In a recirculating clean-air cabinet, this part joins a flat prefilter to the blower inlet below it, so that no air gets round the filter.

Datum: blower axis, on the upper face of the 1.5 mm steel plate that carries the inlet.

- The inlet ring is 226 mm across. The plate's own screws lie at x = ±223 and y = ±238 and must stay reachable.
- The prefilter is 305 x 305 x 21 mm with a frame 15 wide. It slides in from the rear between rails, whose feet reach 168 mm from the axis, and needs a stop that can be removed.
- The service hatch it passes begins 27.3 mm above the datum and is 70 mm high.
- Test aerosol enters at the front, at x = -120, through a threaded socket 28 mm across with a 16 mm passage.
- Air: 320 m³/h, under suction.
- 600 a year.

A shallow pan turned upside down makes the whole joint: its top carries the filter and its four walls stand on the plate, where they are welded all round. I fold it from 1.2 mm 304. The corners are relieved for the brake and closed by welding, so no air slips past the filter there.

The pan is 344 square. That takes the rail feet, which reach 168 of its 172 mm, and leaves 51 mm or more to the plate's screws. It is 35 high: the 28 mm aerosol socket fits on the front wall with 3.5 mm above and below, and the filter slides in 7.7 mm above the hatch's lower edge.

The opening in the top is 275 square, equal to the free area inside the filter's frame, so the frame rests on metal all round. There is no gasket between them; how much air passes under the frame is to be tested. Behind it, 156.5 mm from the axis, a hole takes a pressed-in M4 nut for the stop screw; its centre lies 4 mm behind the frame, so the screw's head just clears it. A 16 mm hole lies behind the aerosol socket.

The model, in CadQuery:

```python
"""Prefilter hood; z = 0 is its upper face, 35 above the datum on the plate."""

import cadquery as cq

T = 1.2  # cabinet sheet, bent at an inside radius of one thickness
CORNER_RELIEF, CORNER_GAP = 2 * T + 0.6, 0.15  # of folded pans, closed by the corner weld
OPENING_R = 5
PORT_HOSE = 16
HOOD, HOOD_H, AEROSOL_TAP = 344, 35, (-120, 17.5)
PREFILTER = 305
PREFILTER_BAR = 15
PREFILTER_STOP_Y = PREFILTER / 2 + 4
CLINCH = {3: (4.2, 6.3, 1.5), 4: (5.4, 7.9, 2), 5: (6.4, 8.7, 2)}  # hole, body, height


def channel(plane, w, leg):
    """Channel section with its back on y = 0 and its legs toward -y."""
    bend = w / 2 - 2 * T
    return (
        cq.Workplane(plane)
        .moveTo(w / 2, -leg)
        .lineTo(w / 2, -2 * T)
        .tangentArcPoint((bend, 0), relative=False)
        .lineTo(-bend, 0)
        .tangentArcPoint((-w / 2, -2 * T), relative=False)
        .lineTo(-w / 2, -leg)
        .lineTo(T - w / 2, -leg)
        .lineTo(T - w / 2, -2 * T)
        .tangentArcPoint((-bend, -T), relative=False)
        .lineTo(bend, -T)
        .tangentArcPoint((w / 2 - T, -2 * T), relative=False)
        .lineTo(w / 2 - T, -leg)
        .close()
    )


def pan(w, h, deep):
    """Sheet pan with its face on z = 0 and four walls toward -z; the corners are relieved."""
    tray = cq.Workplane("XY")
    for plane, across, along in (("XZ", w, h), ("YZ", h, w)):
        sheet = channel(plane, across, deep).extrude(along / 2 - 2 * T, both=True)
        walls = (
            cq.Workplane(plane)
            .center(0, -(deep + CORNER_RELIEF) / 2)
            .rarray(across - T, 1, 2, 1)
            .rect(T, deep - CORNER_RELIEF)
            .extrude(along / 2 - T - CORNER_GAP, both=True)
        )
        tray = tray.add(sheet) if not tray.vals() or not tray.solids().vals() else tray.union(sheet)
        tray = tray.union(walls)
    return tray


clear = PREFILTER - 2 * PREFILTER_BAR
opening = cq.Workplane("XY").rect(clear, clear).extrude(-T).edges("|Z").fillet(OPENING_R)
stop_hole = cq.Workplane("XY").center(0, PREFILTER_STOP_Y).circle(CLINCH[4][0] / 2).extrude(-T)
aerosol_tap = (
    cq.Workplane("XZ", origin=(AEROSOL_TAP[0], -HOOD / 2, AEROSOL_TAP[1] - HOOD_H))
    .circle(PORT_HOSE / 2)
    .extrude(-T)
)
hood = pan(HOOD, HOOD, HOOD_H).cut(opening).cut(stop_hole).cut(aerosol_tap)

result = hood
```
